This part carries a rotor arm of a delivery hexacopter and lets it swing by hand for storage. Datum: the upright pivot axis and the arm's mid-plane, with x toward the motor.

- Two 2 mm decks lie 30 mm apart, centred on the mid-plane. Each has a bush with a 15.94 mm bore and a 24 mm flange that stands 0.95 mm into the gap.
- The arm tube, 25 mm outside, starts at x = 25. A 3 mm cross pin passes level through it at x = 44.
- The arm's wires leave the tube and go down along the pivot axis, through a grommet made for a 12 mm hole.
- A 6.96 mm upright lock pin stands 21 mm from the axis, 28° to one side of the arm: left on two arms, right on the others. It slides in this part. Its spring and its upward travel both end at 10 mm above the mid-plane.
- At x = 400 the rotor lifts with 32 N, and a knock may push sideways with 50 N.
- Outdoor use in rain; 800 a year.

The root is pivot, tube socket, wire duct and lock housing at once, so I mill it in one piece from 6061 and anodise it.

The body is 28 mm high, which leaves 0.1 mm between the bush flanges. The trunnions are 15.9 mm, for 0.04 mm of play, and end flush with the decks' outer faces. The lower one is bored to 12 mm for the grommet.

The socket is 25.1 mm wide and 35 mm deep, with a glue gap of 0.1 mm. At its inner end a knock gives 50 × 375 = 18.8 N m. The 27.8 mm sleeve alone would carry that at 27 MPa.

Two lock holes, one on each side, let the same root serve left and right arms. They limit the wire duct to 11 mm across: the wall between is then 0.86 mm, and a 16 mm duct would break into both. The body widens to 31 mm around the holes. The cross-pin hole is reamed in a jig.

The model, in CadQuery:

```python
"""Folding root. One root serves either side: the lock pin takes the outboard one of its two holes."""

import math
import cadquery as cq


def polar(r, angle):
    return r * math.cos(math.radians(angle)), r * math.sin(math.radians(angle))


PIN_D = 3
BOND = 0.1  # glue gap on a diameter
DECK_T = 2
DECK_GAP = 30
TUBE_D = 25
SLEEVE_D, ROOT_BLOCK, ROOT_END, ROOT_PIN, ROOT_WAY, ROOT_WAY_END = 28, 25, 60, 44, 16, -3
TRUNNION_D = 16
TRUNNION_BORE = 12
TRUNNION_LEAD = 0.6
RUN_PLAY = 0.1
KNUCKLE_D, KNUCKLE_W, KNUCKLE_WAY = 24, 31, 11
LOCK_R = 21
LOCK_ASIDE = 28
LOCK_D = 7
LOCK_ROOF = 10
LOCK_HOLES = [polar(LOCK_R, side * LOCK_ASIDE) for side in (1, -1)]


def mirrored(half):
    return half + [(x, -y) for x, y in half[::-1]]


def tube_socket(body, floor, way_d):
    """The sleeve of an arm root along +x, and the wire way that turns down through its floor."""
    sleeve = (
        cq.Workplane("YZ", origin=(ROOT_BLOCK, 0, 0))
        .circle((SLEEVE_D - 0.2) / 2)
        .circle((TUBE_D + BOND) / 2)
        .extrude(ROOT_END - ROOT_BLOCK)
        .faces(">X")
        .edges(cq.selectors.RadiusNthSelector(0))
        .chamfer(0.4)
    )
    way = (
        cq.Workplane("YZ", origin=(ROOT_WAY_END, 0, (way_d - ROOT_WAY) / 2))
        .circle(way_d / 2)
        .extrude(ROOT_BLOCK - ROOT_WAY_END)
    )
    drop = cq.Workplane("XY", origin=(0, 0, floor)).circle(TRUNNION_BORE / 2).extrude(-floor)
    pin = cq.Workplane("XZ", origin=(ROOT_PIN, 0, 0)).circle(PIN_D / 2).extrude(SLEEVE_D, both=True)
    return body.union(sleeve).cut(way).cut(drop).cut(pin)


ends, d, lead = DECK_GAP / 2 + DECK_T, TRUNNION_D - RUN_PLAY, TRUNNION_LEAD

knuckle = cq.Workplane("XY").circle(KNUCKLE_D / 2).extrude(SLEEVE_D / 2, both=True)
block = (
    cq.Workplane("XY")
    .polyline(mirrored([polar(KNUCKLE_D / 2, 102), (ROOT_BLOCK - 10, KNUCKLE_W / 2), (ROOT_BLOCK, KNUCKLE_W / 2)]))
    .close()
    .extrude(SLEEVE_D / 2, both=True)
)
trunnion = cq.Workplane("XY").cylinder(2 * ends, d / 2).faces("|Z").edges().chamfer(lead)

root = tube_socket(knuckle.union(block).union(trunnion), -ends, KNUCKLE_WAY)

locks = cq.Workplane("XY", origin=(0, 0, -ends)).pushPoints(LOCK_HOLES)
root = root.cut(locks.circle(LOCK_D / 2).extrude(ends + LOCK_ROOF - 0.5))
root = root.cut(locks.circle((LOCK_D - 0.2) / 2).extrude(ends + LOCK_ROOF))

result = root
```
